Between the gear and the motor of a robot joint we need a wall that keeps the gear's grease in and carries the front end of the motor shaft.

Heights are from the gear's back face.
- The housing bore is Ø142 and ends in a shoulder, which clamps the wall at z = 5.
- Twelve M5 gear screws on Ø132 pass through into that shoulder, with threadlocker that also seals their threads against grease. The gear's reaction crosses the wall under their clamping. It is greatest when an overload slips the joint's brake: 385 N·m before the gear's losses, and about 550 N·m with them, at an efficiency of 0.7.
- The shaft is Ø40. Its sealed bearing, 40 × 52 × 7, starts at z = 1.5 and is pushed toward the gear with 280 N.
- The motor's windings begin at z = 6, outside Ø77. Its rotor begins at z = 10.

The grease is warm, and the motor must stay dry. Quantity: 4,000 a year.

Bearing and housing bore must run true to each other, so seat and rim are turned on one axis, in 6061.

The plate is 5 mm thick and clears the windings by 1 mm. That is too thin for a 7 mm bearing, so a Ø58 hub rises to 8 mm inside the windings, and still stays 2 mm short of the rotor. The bearing rests on a shoulder open to Ø46, which takes the 280 N and clears the shaft.

The rim is Ø141.95, with a groove 0.8 deep and 1.4 wide for a 1 mm O-ring. This seals only the rim: the screw holes lie inside it, and rely on the threadlocker and the clamped faces. The twelve 5.5 mm holes leave only about 1.4 mm to the groove's floor. That is enough, because the plate is merely squeezed there. At 6 kN a screw and a friction of 0.15, the clamping holds 12 × 6,000 × 0.15 × 0.066 = 710 N·m, 1.3 times the greatest reaction.

The model, in CadQuery:

```python
"""Large adapter plate."""

import cadquery as cq

gear_d = 142
gear_circle = 132
gear_screw = 5
adapter_t = 5
journal = 40
GEAR_SCREWS = 12
BEARING_W, BEARING_RING = 7, 6  # thin section bearings: width, radial height
SHOULDER = 1.5
CORD_GROOVE = (0.8, 1.4)
SLIP = 0.05
CLEARANCE = {3: 3.4, 4: 4.5, 5: 5.5, 6: 6.6, 8: 9, 12: 13.5}

bearing_d = journal + 2 * BEARING_RING

# The adapter plate shuts the grease in and carries the motor shaft's front bearing.
outer, hub, top = (gear_d - SLIP) / 2, bearing_d / 2 + 3, SHOULDER + BEARING_W - 0.5
bore, seat = journal / 2 + 3, bearing_d / 2
deep, wide = CORD_GROOVE
low, high = (adapter_t - wide) / 2, (adapter_t + wide) / 2

plate = (
    cq.Workplane("XZ")
    .polyline([
        (bore, 0),
        (outer - 0.3, 0),
        (outer, 0.3),
        (outer, low),
        (outer - deep, low),
        (outer - deep, high),
        (outer, high),
        (outer, adapter_t - 0.5),
        (outer - 0.5, adapter_t),
        (hub, adapter_t),
        (hub, top),
        (seat + 0.5, top),
        (seat, top - 0.5),
        (seat, SHOULDER),
        (bore, SHOULDER),
    ])
    .close()
    .revolve(360, (0, 0, 0), (0, 1, 0))
)

# on the gear's own circle, close to the rim; the plate is only squeezed here
screw_holes = (
    cq.Workplane("XY", origin=(0, 0, -1))
    .polarArray(gear_circle / 2, 15, 360, GEAR_SCREWS)
    .circle(CLEARANCE[gear_screw] / 2)
    .extrude(adapter_t + 2)
)

result = plate.cut(screw_holes)
```
